- Standing axle of a bottom roller in a crawler track. The roller turns on it in oil.
- Datum: the roller's middle, measured along the axis to both sides.
- Two bronze bushes with a 42 mm bore run on it from 22 to 82 mm.
- Two end collars with a 42 mm bore hold it from 82 to 135 mm. Each has an upright 8 mm cross hole at 120 mm for a pin, and no oil may leak between collar and shaft.
- The oil is filled once, from one outer end, and must reach the thrust face at 82 mm.
- Load: 15 kN in normal travel, 92 kN when this roller alone stands on a stone.
- Mud and water outside. 1,200 a year.

The stone decides the steel. Each end carries 46 kN, and from the bush's middle to the collar's middle is 56 mm: 2.6 kNm, or about 360 MPa at 42 mm. C45 as rolled yields near 300 MPa, so I use 42CrMo4, bought tempered.

The shaft is turned to 270 mm, flush with the collars, and ground to 41.94 mm. Its journals are induction hardened under the bushes. Two grooves, 4 mm wide at 103 mm, take O-rings inside the collars. Two 8 mm holes take the pins.

Oil goes in through a 6 mm drilling, 60 mm deep from one end, with an M10 × 1 thread for a plug. It lies 12 mm off centre, so 3.8 mm of steel remains between the plug's core hole and the pin's hole. A 4 mm cross hole lets the oil out at the thrust face.

CAD program (FreeCAD, mm):

```python
"""Roller shaft."""

import FreeCAD as App
import Part
from FreeCAD import Vector

LEAD = 1  # lead-in chamfer of the shaft's ends: so deep, and twice as long
SPRING_PIN_D = 8
HUB_HALF = 80
AXLE_D = 42
GROOVE_D = 37
AXLE_PLAY = 0.06
AXLE_HALF = 135
SEAL_GAP = 2
AXLE_PIN_W = 120
O_RING_W = 103
O_GROOVE_L = 4
OIL_OFF = 12
OIL_D = 6
OIL_DEPTH = 60
OIL_OUT_D = 4
PLUG_D = 10
PLUG_THREAD = 10
COLLAR_IN = HUB_HALF + SEAL_GAP


def turned(profile):
    """The body that a profile of (radius, z) sweeps about Z."""
    points = [Vector(r, 0, z) for r, z in profile]
    face = Part.Face(Part.makePolygon(points + points[:1]))
    return face.revolve(Vector(0, 0, 0), Vector(0, 0, 1), 360)


def both_ways(half):
    """A profile's half at +z, followed by its mirror image."""
    return half + [(r, -z) for r, z in reversed(half)]


def rod(d, at, along, length):
    return Part.makeCylinder(d / 2, length, Vector(*at), Vector(*along))


def tapped(d, pitch, at, along, depth):
    """A blind thread, with its core hole three pitches deeper."""
    return rod(d, at, along, depth).fuse(rod(d - pitch, at, along, depth + 3 * pitch))


r, root = (AXLE_D - AXLE_PLAY) / 2, GROOVE_D / 2
groove = [
    (r, O_RING_W + O_GROOVE_L / 2),
    (root, O_RING_W + O_GROOVE_L / 2),
    (root, O_RING_W - O_GROOVE_L / 2),
    (r, O_RING_W - O_GROOVE_L / 2),
]
shaft = turned(both_ways([(0, AXLE_HALF), (r - LEAD, AXLE_HALF), (r, AXLE_HALF - 2 * LEAD), *groove]))

for way in (1, -1):
    shaft = shaft.cut(rod(SPRING_PIN_D, (0, -AXLE_D, way * AXLE_PIN_W), (0, 1, 0), 2 * AXLE_D))

mouth = (OIL_OFF, 0, AXLE_HALF)  # oil is filled here, and comes out at the thrust face
shaft = shaft.cut(tapped(PLUG_D, 1, mouth, (0, 0, -1), PLUG_THREAD))
shaft = shaft.cut(rod(OIL_D, mouth, (0, 0, -1), OIL_DEPTH))
shaft = shaft.cut(rod(OIL_OUT_D, (OIL_OFF, 0, COLLAR_IN), (1, 0, 0), AXLE_D))

result = shaft.removeSplitter()
Part.show(result)
```
